To count wafers in a pod, a light beam passes down along their front edges. Please design the carrier for the beam's two sensor heads.

It lies on a level cross tube, 10 mm in diameter, on two M3 bosses 60 mm left and right of the middle. The datum is the tube's centre line. The wafers are 300 mm discs with their centre 187 mm in front of it. The beam should cut about 6 mm into their front edge. A wafer that has slid out 20 mm must still clear the carrier and the heads.

Each head is 14.5 x 10 x 3.5 mm with two M2 screws 9 mm apart, and weighs 3 g. The heads look at each other. The whole thing moves down at 150 mm/s right in front of the wafers, so it must be clean, with no paint. We need 300 a year.

The wafer's front edge lies 37 mm from the tube, so the beam belongs at 43 mm. The heads must reach that far forward, yet stay beside the disc, where its edge curves away. Two tines at 104 mm left and right do this: a wafer must slide out about 23 mm before it meets one.

The carrier is a flat fork, laser-cut from 2 mm stainless steel 304 and electropolished, so it needs no coating. Two millimetres give an M2 thread five turns, enough for a 3 g head, and no nuts are needed above the wafers.

The tines are 12 mm wide, slightly more than a head, and end at 51 mm, just beyond it. The bar between them is 16 mm wide and stays back over the tube. Radii of 4 mm at the inner corners avoid a sharp notch.

The part in CadQuery (millimetres):

```python
"""Mapper fork. z = 0 is its underside, on top of the tube and 5 mm above the tube's centre line; y = 0 lies over that line, and the wafers lie toward -y."""

import cadquery as cq


def both(size, about=0):
    return (about - size, about + size)


def grid(us, vs):
    return [(u, v) for u in us for v in vs]


CLEAR = {2: 2.4, 3: 3.4, 4: 4.5, 5: 5.5, 6: 6.6, 8: 9}
FORK_X, FORK_REACH, FORK_T, FORK_SCREWS = both(104), 51, 2, grid(both(60), [0])
FORK_BAR_Y = (-10, 6)
TINE_W = 12
MAP_BEAM_Y = -43
MAP_SENSOR_HOLES = grid(FORK_X, both(4.5, MAP_BEAM_Y))


def mirrored(half):
    """A list of corners from its right half."""
    return [(-x, y) for x, y in reversed(half)] + half


(inner, outer), (front, back) = both(TINE_W / 2, FORK_X[1]), FORK_BAR_Y

result = (
    cq.Workplane("XY")
    .polyline(mirrored([(inner, front), (inner, -FORK_REACH), (outer, -FORK_REACH), (outer, back)]))
    .close()
    .extrude(FORK_T)
    # tine tips and back corners
    .edges("|Z and (<Y or >Y)")
    .fillet(2)
    # inner corners between the bar and the tines
    .edges("|Z")
    .edges(cq.selectors.BoxSelector((-inner - 1, front - 1, 0), (inner + 1, front + 1, FORK_T)))
    .fillet(4)
    .faces(">Z")
    .workplane(origin=(0, 0, FORK_T))
    .pushPoints(FORK_SCREWS)
    .hole(CLEAR[3])
    .faces(">Z")
    .workplane(origin=(0, 0, FORK_T))
    .pushPoints(MAP_SENSOR_HOLES)
    .hole(2)
)
```
